A film motor pulls a hub round a small orbit, and this part turns that orbit into rotation about a fixed 3 mm shaft. The hub's ball bearing, 7 × 11 × 3 mm, must run with its centre 1 mm off the shaft's axis. Its inner ring is 7.8 mm across outside. Heights count from the step where the shaft's flat begins; the flat lies 1.1 mm from the axis and runs on to the tip. The bearing sits from 0.8 to 3.8 mm, level at the top with the moving hub, and a fixed mount on the shaft ends at 5.8 mm and should bear on this part. The pull is 1.6 N at most. The hub must lift off by hand for service. We need 15 a year.

With 1.6 N to carry, strength is no issue, and solid printed ABS will do. Only the journal needs accuracy. It is milled to 6.98 mm, a sliding fit in the 7 mm bearing, so the hub comes off without a puller.

A flange 0.8 mm high and 7.8 mm across carries the bearing at its height and touches the inner ring only. The piece is 5.8 mm tall in all. Its top meets the fixed mount and so keeps the mount 2 mm clear of the moving hub.

The hole is 3.2 mm with a flat, 0.1 mm clear of the shaft all round, and the gap is filled by the bond. The flat catches on the shaft's step, which sets the height. I put it on the side away from the throw, where the wall is thinnest: a round hole would leave 0.9 mm there, the flat leaves 1.05 mm.

The model, in FreeCAD:

```python
"""Eccentric. About the shaft; the throw points to +x, and the flat of the hole lies on the thin side."""

import FreeCAD as App
import Part
from FreeCAD import Vector

LEAD_IN = 0.3
SHAFT_D = 3
SHAFT_FLAT = 1.1
THROW = 1
CRANK_BEARING = (7, 11, 3)
ECCENTRIC_D = CRANK_BEARING[0] - 0.02  # a sliding fit: the film keeps the hub on, and the motor lifts off by its rim
ECCENTRIC_FLANGE_D, ECCENTRIC_FLANGE_H = 7.8, 0.8
ECCENTRIC_H = 5.8
ECCENTRIC_PLAY = 0.2


def top_edges(part):
    top = max(e.CenterOfMass.z for e in part.Edges)
    return [e for e in part.Edges if abs(e.CenterOfMass.z - top) < 1e-4]


flange = Part.makeCylinder(ECCENTRIC_FLANGE_D / 2, ECCENTRIC_FLANGE_H, Vector(THROW, 0, 0))
hub = Part.makeCylinder(ECCENTRIC_D / 2, ECCENTRIC_H, Vector(THROW, 0, 0))
eccentric = flange.fuse(hub).removeSplitter()
eccentric = eccentric.makeChamfer(LEAD_IN, top_edges(eccentric))

hole = Part.makeCylinder((SHAFT_D + ECCENTRIC_PLAY) / 2, ECCENTRIC_H)
flat = Part.makeBox(
    SHAFT_D,
    SHAFT_D,
    ECCENTRIC_H,
    Vector(-SHAFT_FLAT - ECCENTRIC_PLAY / 2 - SHAFT_D, -SHAFT_D / 2, 0),
)
eccentric = eccentric.cut(hole.cut(flat))

result = eccentric
Part.show(result)
```
